- **Function:** two of these grip a 6 mm busbar from both sides and together carry 630 A, with 50 kA peak in a fault. They are plugged in without load.
- **Datum:** the axis of two sleeves, 8 mm in diameter and 26 mm apart, that pass through the jaw.
- **Strap:** copper, 15 mm thick and 50 mm wide, between the jaws. It reaches from 36 mm in front of the datum to 14 mm behind. Current enters the jaw from its side face.
- **Busbar:** its edge lies 36 mm behind the datum, or 20 mm at the earth position, and up to 1 mm off line. Contact is wanted at least 10 mm past that edge.
- **Spring:** a separate bow on the outside gives an estimated 90 N on the busbar and 230 N on the strap.
- **Room:** 54 mm wide; closed 61.5 mm behind the datum and 36 mm in front, or 28 mm in front at the earth position, where a foam gasket lies.
- **Volume:** 10,000 a year, in warm air inside a closed box.

At 10,000 a year a progressive die pays, so the jaw is a bent strip, 2.5 mm thick and 50 mm wide. CuCr1Zr conducts well and keeps its hardness when warm; silver keeps the contact resistance low.

- **Three fingers:** two 3 mm slits let each finger find its own contact, six a pair. The fingers total 2 × 44 × 2.5 = 220 mm², or 2.9 A/mm². Beside the sleeve holes it is 3.8 over a short length.
- **Rocking heel:** the strip turns up 20 mm in front of the sleeves, so the jaw pivots there and the 230 N press on one line.
- **Contact line 50 mm behind the sleeves:** 14 mm past the busbar's edge. The free gap is about 3.1 mm, so a 6 mm bar lifts each jaw 1.4 mm, and both still touch when it lies 1 mm off.
- **Flared tips:** they open to about 10 mm and lead the bar in.
- **Sleeve holes, 8.4 mm:** loose enough for rocking.

In a fault the jaws' parallel currents pull them together on to the bar.

The model, in build123d:

```python
"""Contact jaw. Rocks on its heel; the bar of 6 lifts it 1.4, and the pair follows a bar that lies as far off centre."""

from build123d import *

STRAP = (50, 50, 15)
STRAP_HOLES = (-13, 13)
JAW_T, JAW_HEEL, JAW_KNEE, JAW_TOUCH, JAW_SET = 2.5, -20, 15, 50, 6.1
SLEEVE_HOLE = 8.4
SLITS, SLIT_W, SLIT_FROM = (-9, 9), 3, 9
FRONT = (0, -1, 0)
UP = (0, 0, 1)
RIGHT = (1, 0, 0)


def on(point, way=FRONT, turn=0):
    """A place at point whose z axis runs along way."""
    return Plane(point, x_dir=UP if way[0] else RIGHT, z_dir=way).location * Rot(Z=turn)


def bent(plane, middle, t, start, end, radius=None):
    """Sheet folded along its middle line in plane, from start to end across it; the inside radius is t unless given."""
    with BuildPart() as sheet:
        with BuildSketch(plane.offset(start)):
            with BuildLine():
                FilletPolyline(middle, radius=(radius or t) + t / 2)
            trace(line_width=t)
        extrude(amount=end - start, dir=plane.z_dir)
    return sheet.part


def holes(points, d, way=UP, reach=12):
    """Holes in the part being built, to both sides of each point."""
    with Locations([on(p, way) for p in points]):
        Cylinder(d / 2, 2 * reach, mode=Mode.SUBTRACT)


middle = [(JAW_HEEL - 7, 1.5), (JAW_HEEL, 0), (JAW_KNEE, 0), (JAW_TOUCH, -JAW_SET), (JAW_TOUCH + 10, 3.6 - JAW_SET)]
t = JAW_T
radius = 4
hole = SLEEVE_HOLE

with BuildPart() as leaf:
    add(bent(Plane.YZ, [(y, z + t / 2) for y, z in middle], t, -STRAP[0] / 2, STRAP[0] / 2, radius))
    with BuildSketch(), Locations([(u, SLIT_FROM + JAW_TOUCH) for u in SLITS]):
        SlotOverall(2 * JAW_TOUCH, SLIT_W, rotation=90)
    extrude(amount=2 * JAW_SET, both=True, mode=Mode.SUBTRACT)
    holes([(u, 0) for u in STRAP_HOLES], hole)

result = leaf.part
```
